- The fixed pivot on which a steel cam swings 108° in a snap mechanism.
- Datum: the face of the 2 mm bracket that carries the stud. Its hole is 4.6 mm.
- Cam: 2 mm thick, bore 6.2 mm, next to that face. It reaches at least 15.9 mm from the stud's axis all round. It must turn freely and not lift off.
- Beyond the cam, a spring coil passes 3.7 mm from the datum.
- A pin's riveted head on the cam comes within 5.8 mm of the stud's axis.
- On the bracket's other side, a moving link passes 1.5 mm away.
- Loads: 224 N from the spring, which pulls 9.7 mm from the datum and so tilts the cam, and up to 420 N from the drive, whose link pushes the cam's pin 4.5 mm from the datum, beyond the bracket, and so tilts the cam too.
- Greased; 60,000 a year.

There is little room on either side, so the stud is a short headed pin riveted into the bracket, with no nut or retaining ring. Cold heading in C10C gives all its steps, and zinc protects it.

The bearing is 6 mm in diameter and 2.2 mm long, which leaves the 2 mm cam 0.2 mm of end play. Its shoulder seats on the bracket, so riveting can't pinch the cam.

The head is 11 mm across, because the off-centre spring tries to tip the cam and a wide rim resists that. It still clears the neighbouring pin's head by 0.3 mm. At 1.2 mm thick it ends 3.4 mm from the bracket, 0.3 mm before the spring.

The 4.5 mm tenon is set to a head 1 mm high, 0.5 mm clear of the link. Even if both loads add directly, 644 N over the tenon's 15.9 mm² is about 41 MPa in shear. Bending asks more. The spring pulls 8.6 mm from the bearing's middle, and the link pushes 5.6 mm from it on the other side; when they oppose each other, they tip the cam with 1,926 + 2,352 = 4,278 N·mm. The cam leans on the head's rim, 5.5 mm out, and on the bracket, at least 15.9 mm out, so at most 26% of that, 1,100 N·mm, reaches the stud. Even with 644 N acting 1.1 mm from the bracket as well, the tenon bears about 1,810 N·mm, or 202 MPa, and the leaning cam's pull of 200 N adds 13 MPa. Cold-headed C10C yields at about 300 MPa or more, so it holds.

CAD program (build123d, mm):

```python
"""Cam stud, drawn as riveted.

z = 0 is the large head's free face; the bracket's face, the datum, is at z = 3.4.
The last step is the head set at assembly: until then the tenon runs on plain, about 2 mm past the bracket.
"""

from build123d import *

PLATE, SET_H = 2, 1  # plates; heads of riveted pins
STUD_D = 6
STUD_HEAD = 11
TENON_D = 4.5
CAM_STUD = [(STUD_HEAD, 1.2), (STUD_D, PLATE + 0.2), (TENON_D, PLATE), (6.4, SET_H)]
steps = CAM_STUD

with BuildPart() as pin:
    z = 0
    for d, length in steps:
        with Locations((0, 0, z + length / 2)):
            Cylinder(d / 2, length)
        z += length
    rims = pin.edges().filter_by(GeomType.CIRCLE).sort_by(Axis.Z)
    fillet([rims[0], rims[-1]], 0.3)

result = pin.part
```
